- One of two parallel guides that carry the carriage of an air slide. This one also fixes the distance between the end plates.
- Datum: the near plate's inner face. The far plate's inner face must lie at 159 mm. The plates clamp the air tube between two O-rings, whose squeeze hangs on this part's length: it must hold within 0.08 mm.
- Each plate has a seat of 10 H7, 5 mm deep. An ISO 4762 M5 screw comes through its floor, reaches 10.5 mm beyond it and is tightened to 4 N m.
- Two ball bushings for a 10 mm shaft, end to end, run between 3.5 and 155.5 mm.
- Load: 37 N at mid-span (half of the carriage's 70 N load and 4 N weight), with at most 0.05 mm of sag. At each end stop the carriage twists and puts about 110 N on a bushing.
- Air pressure parts the plates with up to 141 N.
- Dry dust, −10 to 60 °C; 3,000 needed yearly.

Balls run directly on this part, so it starts as linear shafting, bought hardened, ground and chromed at 10 h6. Only the ends are worked, and the running surface stays as supplied.

The length is 159 + 2 × 5 = 169 mm, held within 0.08 mm. Both ends are faced square, because they bottom in the seats and so set the plates' distance. There is no shoulder: one diameter serves seats and bushings.

Each end is tapped M5 in the soft core, 12 mm deep in a 14 mm hole, which takes the screw's 10.5 mm without bottoming. At 4 N m the screw pulls about 4 / (0.2 × 0.005) = 4,000 N, far above the 141 N that parts the plates.

As a simply supported beam the rod sags 37 × 159³ / (48 × 206,000 × 491) = 0.03 mm. Chamfers of 0.3 mm ease it into seats and bushings.

CAD program (build123d, mm):

```python
"""Guide rod, along z from its near end, which lies 5 mm behind the near plate's inner face."""

from build123d import *

stroke = 100
rod_d = 10  # hardened, chromed linear shafting, h6 as sold, in H7 seats
edge = 0.3
M5 = (5, 0.8)
guide_seat = 5
carriage_l = 57
guide_tap, guide_drill = 12, 14
pad_t = 1
span = carriage_l + stroke + 2 * pad_t
guide_l = span + 2 * guide_seat
UP = (Align.CENTER, Align.CENTER, Align.MIN)


def core(thread):
    """The tap drill of a thread."""
    return round(thread[0] - thread[1], 2)


def facing(normal, *points):
    """Places for holes in a face that looks along normal."""
    return Locations(*[Plane(point, z_dir=normal) for point in points])


def tapped(thread, depth, drilled):
    Hole(thread[0] / 2, depth)
    Hole(core(thread) / 2, drilled)


def step(d, z, length, mode=Mode.ADD):
    """A turned diameter from z upward."""
    with Locations((0, 0, z)):
        Cylinder(d / 2, length, align=UP, mode=mode)


with BuildPart() as p:
    step(rod_d, 0, guide_l)
    chamfer(p.edges().filter_by(GeomType.CIRCLE), edge)
    for way, z in ((-1, 0), (1, guide_l)):
        with facing((0, 0, way), (0, 0, z)):
            tapped(M5, guide_tap, guide_drill)

result = p.part
```
